- Holds a mower's blade on the motor shaft and lets the user shift it by 6 mm for cutting height.
- Datum: the shaft's lower end; heights upward, in mm.
- Shaft: 8 across up to a shoulder at 22. Key 2 wide, from 4 to 20, its top 4.8 from the axis. Opposite it a flat, 3.5 from the axis, from 0 to 18.
- A 12 washer is screwed to the shaft's end.
- Blade: a steel star, 1.5 thick, with a 20.2 centre hole and four 5.5 holes on a 40 circle, screwed on from below. In the low setting its underside is at 0.
- Height is set with a hand tool, from the side between the blade's points.
- 4,000 rpm, 0.3 N m peak; sap and wet grass.
- One per mower, 4,000 a year.

The shaft offers 22 mm between washer and shoulder, and the blade must shift by 6, so the hub is 16 mm long. Washer and shoulder then end the adjustment without further parts.

It is turned in aluminium 6061-T6, which keeps the spinning mass low. Bore, pilot and blade seat are cut in one chucking, so the blade runs true. The pilot is 20 mm across and 1.5 mm high, flush with the blade. A flange of 52 mm, 8.5 mm thick, takes four M5 threads.

The broached keyway runs the full length. In the low setting 12 mm of key still engages, and 0.3 N m puts only 0.3/0.004 = 75 N on it.

An M4 set screw through the flange presses on the shaft's flat. Its hole is tapped only inside 12 mm radius and drilled clear outside, which keeps the tapping short. It lies midway between two blade screws, at 4.75 mm, and meets the flat in both end settings.

The model, in build123d:

```python
"""Blade hub. Slides on the motor shaft's key to set the cutting height; a set screw on the shaft's flat, reached between two points of the blade, holds the height."""

import math
from build123d import *

SHAFT_D = 8
BLADE_T = 1.5
HUB_D, HUB_T, HUB_BOSS, HUB_H, HUB_PCD, SET_SCREW_Z = 52, 8.5, 20, 16, 40, 4.75
KEY_W = 2
KEYWAY = 5


def tan(degrees):
    return math.tan(math.radians(degrees))


def rod(d, z0, z1, at=(0, 0), draft=0.0):
    """A round pin along Z, d across at z0, that narrows towards z1 by its draft."""
    plane = Plane((*at, z0), x_dir=(1, 0, 0), z_dir=(0, 0, z1 - z0))
    length = abs(z1 - z0)
    return Solid.make_cone(d / 2, d / 2 - length * tan(draft), length, plane) if draft else Solid.make_cylinder(d / 2, length, plane)


def slab(x0, x1, y0, y1, z0, z1):
    return Solid.make_box(abs(x1 - x0), abs(y1 - y0), abs(z1 - z0), Plane((min(x0, x1), min(y0, y1), min(z0, z1))))


def turned(points):
    """A solid of revolution about Z from its half section (radius, z)."""
    with BuildPart() as part:
        with BuildSketch(Plane.XZ):
            Polygon(*points, align=None)
        revolve(axis=Axis.Z)
    return part.solid()


def across(x, y, z, way=1):
    """A place whose own Z points along X, outward on side 'way', and whose own Y points up."""
    return Location(Plane((x, y, z), x_dir=(0, way, 0), z_dir=(way, 0, 0)))


SET_SCREW_SEAT = 12

r, boss, bore, top = HUB_D / 2, HUB_BOSS / 2, SHAFT_D / 2, BLADE_T + HUB_T
with BuildPart() as hub:
    add(turned([(bore + 0.3, 0), (boss - 0.4, 0), (boss, 0.4), (boss, BLADE_T), (r - 0.5, BLADE_T), (r, BLADE_T + 0.5), (r, top - 0.5), (r - 0.5, top), (boss, top),
                (boss, HUB_H - 0.5), (boss - 0.5, HUB_H), (bore + 0.3, HUB_H), (bore, HUB_H - 0.3), (bore, 0.3)]))
    with Locations((0, 0, top)):
        with PolarLocations(HUB_PCD / 2, 4, 45):
            Hole(2.5)
    add([across(0, 0, SET_SCREW_Z, -1) * hole for hole in (rod(4, 0, SET_SCREW_SEAT), rod(4.5, SET_SCREW_SEAT, r + 1))], mode=Mode.SUBTRACT)
    add(slab(0, KEYWAY, -KEY_W / 2 - 0.02, KEY_W / 2 + 0.02, 0, HUB_H), mode=Mode.SUBTRACT)

result = hub.part
```
